Please design the bracket that holds a louvre array in the mouth of a cryopump's cold shield and carries the array's heat into the shield. Four are used per pump, 2,400 a year.

The datum is the rear face of the array's spokes, square to the pump's axis. Each spoke is 10 mm wide and ends 90 mm from the axis. It has a 3.4 mm hole for an M3 screw 85 mm from the axis, and 0.1 mm of indium foil goes under it. The screw is driven from the inlet side, and nobody can hold a nut behind it.

The shield is a copper cup, 188 mm inside with a 1.5 mm wall. Its rim stands 3.6 mm in front of the datum, and the wall runs far behind it.

The array weighs about 0.22 kg and may hang in any attitude. It takes up to 5 W of room heat, a quarter through each bracket. Everything works near 80 K in high vacuum, so no paint or zinc.

Each bracket passes about 1.2 W, and its weight load is only about half a newton, so heat decides the material: copper, 2 mm thick and as wide as the spoke. Over some 20 mm of path it loses 1.2 × 0.020 / (500 × 0.00002) = 2.4 K.

It is an L cut from sheet and bent, with a 14 mm tab under the spoke and a 24 mm leg along the shield. The holes are drilled in a jig after bending, so they are placed from the finished heel.

The tab's 4.25 mm hole takes a pressed-in M3 clinch nut, because nobody can reach behind. It sits 8.9 mm from the heel, where the nut's 6.3 mm head clears the inside bend by 1.7 mm. The nut's shank measures up to 4.22 mm and needs a 4.25 mm hole, +0.08/-0; a 4.2 mm hole would be 0.05 mm too small.

Two 3.1 mm rivet holes, 11 and 19 mm from the heel, hold the leg while it is soldered. A flat leg 10 mm wide leaves only 0.13 mm behind its middle in a 188 mm bore, and solder fills that. The bracket is then nickel-plated together with the shield.

The part in OpenSCAD (millimetres):

```openscad
// Shield bracket. Its heel is the origin, 0.1 mm behind the spokes' rear face
// and 93.9 mm from the pump's axis. The tab points to -x, toward the axis;
// the leg points to +z, away from the inlet.

$fn = 96;

SHIELD_RIM = 188;
SPIDER_PCD = 170;
SPOKE_W = 10;
BRACKET_T = 2;
BRACKET_TAB = 14;
BRACKET_LEG = 24;
RIVET_HOLE = 3.1;
RIVETS = [11, 19];
BRACKET_R = SHIELD_RIM / 2 - 0.1;
CLINCH_HOLE = 4.25;  // +0.08/-0, for a shank of up to 4.22
BEND_R = 2 * BRACKET_T;
eps = 0.01;

// points of an arc round the centre of the bend
function bend(r, from, to, n = $fn / 4) =
    [for (i = [0 : n])
        let (a = from + (to - from) * i / n)
        [-BEND_R + r * cos(a), BEND_R + r * sin(a)]];

module bore(d, z0, z1) {
    translate([0, 0, min(z0, z1) - eps])
        cylinder(d = d, h = abs(z1 - z0) + 2 * eps);
}

module profile() {
    polygon(concat(
        [[-BRACKET_TAB, 0]],
        bend(BEND_R, -90, 0),
        [[0, BRACKET_LEG], [-BRACKET_T, BRACKET_LEG]],
        bend(BEND_R - BRACKET_T, 0, -90),
        [[-BRACKET_TAB, BRACKET_T]]
    ));
}

difference() {
    rotate([90, 0, 0])
        linear_extrude(height = SPOKE_W, center = true)
            profile();

    translate([SPIDER_PCD / 2 - BRACKET_R, 0, 0])
        bore(CLINCH_HOLE, 0, BRACKET_T);

    for (z = RIVETS)
        translate([0, 0, z])
            rotate([0, 90, 0])
                bore(RIVET_HOLE, -BRACKET_T, 0);
}
```
